A laboratory machine has a small front door that folds down, held shut by a magnet. Design the knob that opens it.

- The door is flat steel sheet, 1.5 mm thick, with one 4.5 mm hole.
- An M4 screw comes through the hole from inside and reaches 6.5 mm beyond the door's outer face.
- Freeing the magnet takes a pull of 22 N at the knob.
- It must survive a sideways knock of 100 N at its outer end.
- Users wear wet gloves, so a grip that relies on friction slips.
- It may stand out 26 mm at most, level with a neighbouring panel.
- The door folds down by 90 degrees. Its outer face then lies 22.5 mm above the bench, which the knob must not touch.
- Xylene and cleaning agents reach it.
- 200 are needed a year.

Wet gloves call for a shape that can be hooked, not just pinched. I turn the knob from 303 stainless bar, which machines well and withstands xylene, and polish it.

It is 15 mm across and 22 mm long. The bench sets that length, not the 26 mm limit: with the door folded down, 0.5 mm is left under the knob. Between foot and head the diameter drops to 8 mm, with sloping flanks that leave no narrow corner to clean. The outer edge has a 1 mm radius.

The M4 thread is 8 mm deep, so the screw's 6.5 mm cannot bottom. It reaches into the neck, where 2 mm of wall remains. A 100 N knock acts 17 mm from the start of the neck: 1,700 N mm over a section modulus of 47 mm³ gives 36 MPa, well below the steel's yield.

The foot is as wide as the head and bears flat on the thin door.

The model, in build123d:

```python
"""Knob."""

import math
from functools import cache
from typing import NamedTuple
from build123d import *

RIGHT = (1, 0, 0)
REAR = (0, 1, 0)
FRONT = (0, -1, 0)
UP = (0, 0, 1)
DOWN = (0, 0, -1)
CUT = Mode.SUBTRACT


class Run(NamedTuple):
    """From one coordinate to another."""

    lo: float
    hi: float
    mid = property(lambda self: (self.lo + self.hi) / 2)
    size = property(lambda self: self.hi - self.lo)

    def inset(self, by):
        return Run(self.lo + by, self.hi - by)


class Span:
    """The room that a piece takes in the machine. Its lowest corner is the piece's origin; it gives the piece's sketch planes."""

    def __init__(self, x, y, z):
        self.x, self.y, self.z = Run(*x), Run(*y), Run(*z)
        self.corner = Vector(self.x.lo, self.y.lo, self.z.lo)
        self.place = Location(self.corner)

    def plane(self, origin, x_dir, z_dir):
        return Plane(Vector(origin) - self.corner, x_dir, z_dir)

    def own(self, *points):
        return [Vector(point) - self.corner for point in points]

    def plan(self, z=None):
        return self.plane((0, 0, self.z.lo if z is None else z), RIGHT, UP)

    def front(self, y=None):
        return self.plane((0, self.y.hi if y is None else y, 0), RIGHT, FRONT)

    def side(self, x=None):
        return self.plane((self.x.lo if x is None else x, 0, 0), REAR, RIGHT)


KNOB_D = 15
KNOB_LONG = 22
KNOB_NECK = 8
KNOB_ENDS = (3, 6)
KNOB_FLANK, KNOB_EDGE, KNOB_THREAD = 2, 1, 8
PITCH = {2: 0.4, 3: 0.5, 4: 0.7, 5: 0.8, 8: 1.25, 45: 4}
OWN = Span((0, 0), (0, 0), (0, 0))  # for a piece that is drawn about its own origin
BELOW = (Align.CENTER, Align.CENTER, Align.MAX)
DRILL_POINT = 118


def outline(*corners, mode=Mode.ADD):
    """A polygon; a third number rounds that corner."""
    with BuildSketch(mode=Mode.PRIVATE) as shape:
        Polygon(*[corner[:2] for corner in corners], align=None)
        for u, v, r in (corner for corner in corners if len(corner) == 3):
            fillet(shape.vertices().sort_by_distance((u, v, 0))[0], r)
    add(shape.sketch, mode=mode)


def turned(*corners, mode=Mode.ADD):
    """A body of revolution about z, from radii and heights."""
    with BuildSketch(Plane.XZ) as section:
        outline(*corners)
    revolve(section.sketch, Axis.Z, mode=mode)


def mouths(span, points, way, down=0):
    return Locations(*[Plane(Vector(point) - span.corner - Vector(way) * down, z_dir=way).location for point in points])


def drill(span, points, way, d, deep):
    """Holes that are entered from the side `way`."""
    with mouths(span, points, way):
        Cylinder(d / 2, deep, align=BELOW, mode=CUT)


def drill_blind(span, points, way, d, deep):
    drill(span, points, way, d, deep)
    with mouths(span, points, way, deep):
        Cone(0, d / 2, d / 2 / math.tan(math.radians(DRILL_POINT / 2)), align=BELOW, mode=CUT)


def tap_blind(span, points, way, d, deep):
    drill(span, points, way, d, deep)
    drill_blind(span, points, way, d - PITCH[d], deep + 2 * PITCH[d])


@cache
def make_knob():
    r, neck, foot, head = KNOB_D / 2, KNOB_NECK / 2, KNOB_ENDS[0], KNOB_LONG - KNOB_ENDS[1]
    with BuildPart() as knob:
        turned((0, 0), (r, 0), (r, foot), (neck, foot + KNOB_FLANK), (neck, head - KNOB_FLANK), (r, head), (r, KNOB_LONG, KNOB_EDGE), (0, KNOB_LONG))
        tap_blind(OWN, [(0, 0, 0)], DOWN, 4, KNOB_THREAD)
    return knob.part


result = make_knob()
```
